At 3,000 rpm this disc carries the three swinging blades of a robotic mower through wet grass, stones and twigs, each blade (35 x 18 x 0.6 mm, 2.6 g) pulling outwards with 18 N; 30,000 a year. From the face of the steel hub above it, downwards negative, the hub has a 12 mm pilot 3 mm long, a 30 mm hexagon and three M4 threads on a 21 mm circle, and its central screw head ends at -7.1 mm. The blades turn on M4 shoulder screws at 64.5 mm radius, evenly spaced, whose shoulders seat at -8.4 mm, they must be free to fold back under the disc, and guard ribs above begin at 9.5 mm.

Glass-filled polyamide is tough enough for stones, and a mould repeats the balance of every disc. The plate is 2.5 mm thick and 154 mm across, with a rim 6 mm high that stiffens it.

The middle is dished upwards by 5 mm. The heads of the hub's screws then lie above the level of the rim, where grass does not catch on them, and a folding blade passes beneath.

A collar 3 mm high takes the hub's hexagon, so the torque does not rest on the three screws alone.

Screws cut into plastic would work loose, so each pivot has a boss with a 5.6 mm hole for a threaded brass insert 8.1 mm long. It is set from above, and its flange bears on the boss, so a blade cannot pull it out downwards. The gate is at the foot of the rim.

The model, in build123d:

```python
"""Blade disc. z points up from the lawn, with the cut set to 40 mm; the hub's face, the brief's datum, lies at HUB_Z = 49.5."""

import math
from build123d import *

TRIM = 2.5
DRAFT, PIN_DRAFT = 1.5, 0.6
HUB_HEX = 30
HUB_PCD = 21
HUB_PILOT = (12, 3)
CUT_Z = 40
BLADE_R = 64.5
BLADE_SHOULDER, INSERT = (5, 1.1), (5.6, 6.3, 8.1, 8, 0.8)  # insert: hole, knurl, length, diameter and thickness of its flange
DISC_R, DISC_RIM_Z, DISC_HUB_Z = 77, 42, 47
DISC_DISH = ((19.8, DISC_HUB_Z), (24.8, DISC_RIM_Z + 1.2), (48, DISC_RIM_Z))  # radius and height of its underside


def tan(degrees):
    return math.tan(math.radians(degrees))


def polar(r, degrees, about=(0, 0)):
    return about[0] + r * math.cos(math.radians(degrees)), about[1] + r * math.sin(math.radians(degrees))


def outline(corners, grow=0.0, z=0.0, least=0.5):
    """A face through corners (x, y, radius), counter-clockwise, grown all round by grow; a radius shrinks no further than least."""
    points, stations = [Vector(c[0], c[1], z) for c in corners], []
    for k, p in enumerate(points):
        a, b = (p - points[k - 1]).normalized(), (points[(k + 1) % len(points)] - p).normalized()
        turn = math.atan2(a.cross(b).Z, a.dot(b))
        if abs(turn) < 1e-6:
            continue
        out = (a + b).cross(Vector(0, 0, 1)).normalized()
        p, r = p + out * (grow / math.cos(turn / 2)), corners[k][2] if len(corners[k]) > 2 else 0
        r = max(r + math.copysign(1, turn) * grow, least) if r else 0
        leg, sag = r * abs(math.tan(turn / 2)), math.copysign(r / math.cos(turn / 2) - r, turn)
        stations.append((p - a * leg, p - out * sag, p + b * leg, r))
    edges = []
    for k, (first, middle, last, r) in enumerate(stations):
        if (first - stations[k - 1][2]).length > 1e-6:
            edges.append(Edge.make_line(stations[k - 1][2], first))
        if r:
            edges.append(Edge.make_three_point_arc(first, middle, last))
    return Face(Wire(edges))


def block(corners, z0, z1, grow=0.0, draft=DRAFT, least=0.5):
    """The outline at z0, drawn to z1; it narrows by the draft on its way."""
    if not draft:
        return Solid.extrude(outline(corners, grow, z0, least), (0, 0, z1 - z0))
    return Solid.make_loft([outline(corners, grow, z0, least).outer_wire(), outline(corners, grow - abs(z1 - z0) * tan(draft), z1, least).outer_wire()], ruled=True)


def posts(places, d, root, tip, draft=PIN_DRAFT):
    """Round bosses or core pins along z: d across at the tip, thicker by the draft at the root."""
    wide = d / 2 + abs(tip - root) * tan(draft)
    way = (0, 0, 1 if tip > root else -1)
    if not draft:
        return [Solid.make_cylinder(d / 2, abs(tip - root), Plane((x, y, root), z_dir=way)) for x, y in places]
    return [Solid.make_cone(wide, d / 2, abs(tip - root), Plane((x, y, root), z_dir=way)) for x, y in places]


def bores(places, d, z0, z1):
    return posts(places, d, z0, z1, 0)


def turned(profile):
    """A profile (radius, z) turned about z."""
    return Solid.revolve(Face(Wire.make_polygon([(r, 0, z) for r, z in profile])), 360, Axis.Z)


HUB_SCREWS = [polar(HUB_PCD / 2, a) for a in (0, 120, 240)]


def hexagon(flats):
    return [(*polar(flats / math.sqrt(3), a), 1) for a in range(0, 360, 60)]


BLADE_ANGLES = (60, 180, 300)
HUB_Z = DISC_HUB_Z + TRIM

rim, pivots, seat = DISC_RIM_Z, [polar(BLADE_R, a) for a in BLADE_ANGLES], CUT_Z + BLADE_SHOULDER[1]
with BuildPart() as disc:
    add(turned([(HUB_PILOT[0] / 2 + 0.1, DISC_HUB_Z), *DISC_DISH, (DISC_R, rim), (DISC_R - 0.2, rim + 6), (DISC_R - 2.2, rim + 6), (DISC_R - 2.4, rim + TRIM),
                *((r + 0.8, z + TRIM) for r, z in reversed(DISC_DISH)), (HUB_PILOT[0] / 2 + 0.1, HUB_Z)]))
    add(block(hexagon(HUB_HEX + 0.4), HUB_Z, HUB_Z + 3, 2.2, 0))
    add(block(hexagon(HUB_HEX + 0.4), HUB_Z, HUB_Z + 3, 0, 0), mode=Mode.SUBTRACT)
    add(posts(pivots, 11.5, rim + 1, seat + INSERT[2]) + posts(pivots, 11.5, rim + 1, seat))
    add(bores(pivots, INSERT[0], seat, seat + INSERT[2]) + bores(HUB_SCREWS, 4.5, DISC_HUB_Z, HUB_Z), mode=Mode.SUBTRACT)

result = disc.part
```
